Closes the battery bay in the underside of a robot mower; the owner removes it to change the pack. Datum: middle of the bay's opening, x rearward, y across, mm.

- Opening 34 x 152. Round it lies a recess, 68.8 x 166.8 with 18.4 corners, its middle at x -1.5 and its sealing face 4.4 deep. The cover should end flush with the body.
- Screw holes for 3.5 mm screws in the body: x -28.5 and +26.5, y ±18 and ±70.
- A foam frame seal, 2 thick, 34 x 152 inside and 4.5 wide, must be held on the cover and squeezed to 1.4.
- The body is glass-filled polypropylene, with 18 mm deep fins along x at y 0, ±29 and ±58; those at ±58 lie only behind the cover.
- The lawn is 62 below; stones and kerbs scrape past. A strap carries the pack, not the cover.
- Hose jets, IPX6. 20,000 a year.

I make the cover of PP-GF30, injection moulded, like the body round it, so both swell and shrink together. The plate is 68 x 166 mm and 3 mm thick, with 0.4 mm of gap to the recess.

Eight bosses stand 1.4 mm above its inner face and meet the body when the screws are tight. They, and not the owner's hand, set the seal's squeeze: 2 mm of foam to 1.4 mm. Eight screws keep the long sides from bowing away from the seal. A lip 1.1 mm high runs inside the seal, which is stretched round it and comes away with the cover. It is lower than the gap, so it never touches.

Five fins carry on the body's own, at the same places and 18 mm deep. They stiffen the plate across its short side, and a stone from ahead meets them before the screw heads. The body has no fin ahead of the outer two, so these begin with a slope, right at the plate's front edge: 14.5 mm further back they would start 8 mm behind the front screws at y ±70, and leave those heads bare. A stone that passes outboard of the outer fins can still scrape the four heads at y ±70, front and rear, and one less than 26 mm wide can pass between two fins and scrape those at y ±18. The fins pass between the screws, at least 9.5 mm from each one's middle, so a screwdriver has room.

The part in FreeCAD (millimetres):

```python
"""Battery cover, as it sits in the mower: x runs rearward from the mower's nose and z up from the lawn, so the middle of the bay's opening is at x 526.5 and the cover's outer face at z 62."""

import math
import FreeCAD as App
import Part
from FreeCAD import Vector

WALL = 3
RIB_DRAFT = 0.6
BOSS = 7.4
CLEAR = 3.9
GASKET_THICK = 2
KEEL_Z = 62
FIN_PITCH = 29
FIN_Z = 44
COVER_R = 18
BAY_X, BAY_SIZE, BAY_SCREWS, COVER_X, COVER_SIZE = 526.5, (34, 152), [(498, 18), (498, 70), (553, 18), (553, 70)], 525, (68, 166)
BAY_SEAT_Z = KEEL_Z + WALL + 0.7 * GASKET_THICK


def lean(height, angle=RIB_DRAFT):
    return abs(height) * math.tan(math.radians(angle))


def both(points):
    """Each (x, y) on the right and on the left flank."""
    return [(x, side * y) for x, y in points for side in (1, -1)]


def oblong(x, y, length, width, radius, z0, z1):
    """A plate centred on x, y, with rounded corners."""
    box = Part.makeBox(length, width, z1 - z0, Vector(x - length / 2, y - width / 2, z0))
    upright = [e for e in box.Edges if abs(e.tangentAt(e.FirstParameter).z) > 0.9]
    return box.makeFillet(radius, upright)


def across(profile, y0, y1):
    """A side profile (x, z, radius), run from y0 to y1."""
    points = [Vector(p[0], y0, p[1]) for p in profile]
    solid = Part.Face(Part.makePolygon(points + points[:1])).extrude(Vector(0, y1 - y0, 0))
    for corner in profile:
        if len(corner) > 2:
            middle = Vector(corner[0], (y0 + y1) / 2, corner[1])
            edges = [e for e in solid.Edges if e.CenterOfMass.distanceToPoint(middle) < 0.01]
            solid = solid.makeFillet(corner[2], edges)
    return solid


def hole(x, y, z0, z1, d):
    return Part.makeCylinder(d / 2, z1 - z0, Vector(x, y, z0))


def boss(x, y, root, tip, d, draft=RIB_DRAFT):
    """A round boss, d across at its tip."""
    return Part.makeCone(d / 2 + lean(tip - root, draft), d / 2, tip - root, Vector(x, y, root))


def rib(x0, x1, y, root, tip, thick, draft=RIB_DRAFT):
    """A drafted rib along x, so thick at its tip."""
    sections = []
    for z, half in ((root, thick / 2 + lean(tip - root, draft)), (tip, thick / 2)):
        points = [Vector(x0, y - half, z), Vector(x1, y - half, z), Vector(x1, y + half, z), Vector(x0, y + half, z)]
        sections.append(Part.makePolygon(points + points[:1]))
    return Part.makeLoft(sections, True, True)


def fin(profile, y, root, tip, thick, draft=RIB_DRAFT):
    """A drafted rib along x with a side profile."""
    xs = [p[0] for p in profile]
    return across(profile, y - 9, y + 9).common(rib(min(xs) - 5, max(xs) + 5, y, root, tip, thick, draft))


def gasket_lip(x, y, z, opening, height):
    """A cover's gasket is stretched round it."""
    length, width = opening
    outer = oblong(x, y, length + 2 * 0.3, width + 2 * 0.3, 3 + 0.3, z, z + height)
    inner = oblong(x, y, length - 2 * 1.5, width - 2 * 1.5, 3 - 1.5, z, z + height)
    return outer.cut(inner)


front, back = COVER_X - COVER_SIZE[0] / 2, COVER_X + COVER_SIZE[0] / 2
cover = oblong(COVER_X, 0, *COVER_SIZE, COVER_R, KEEL_Z, KEEL_Z + WALL)
fins = [fin([(front + 0.3, KEEL_Z + 1), (front + 0.5, FIN_Z + 2), (front + 14, FIN_Z, 20), (back - 0.5, FIN_Z), (back - 0.3, KEEL_Z + 1)], k * FIN_PITCH, KEEL_Z + 1, FIN_Z, 2.4) for k in (-1, 0, 1)]
# The outer fins have none of the body's ahead of them: they slope down from the front edge, ahead of the screw heads
fins += [fin([(front + 0.5, KEEL_Z + 1), (front + 13.5, FIN_Z, 6), (back - 0.5, FIN_Z), (back - 0.3, KEEL_Z + 1)], k * FIN_PITCH, KEEL_Z + 1, FIN_Z, 2.4) for k in (-2, 2)]
bosses = [boss(x, y, KEEL_Z + 1, BAY_SEAT_Z, BOSS) for x, y in both(BAY_SCREWS)]
lip = gasket_lip(BAY_X, 0, KEEL_Z + WALL, BAY_SIZE, 1.1)
cover = cover.multiFuse(fins + bosses + [lip]).removeSplitter()
cover = cover.cut([hole(x, y, KEEL_Z - 1, KEEL_Z + 5, CLEAR) for x, y in both(BAY_SCREWS)])

result = cover
Part.show(result)
```
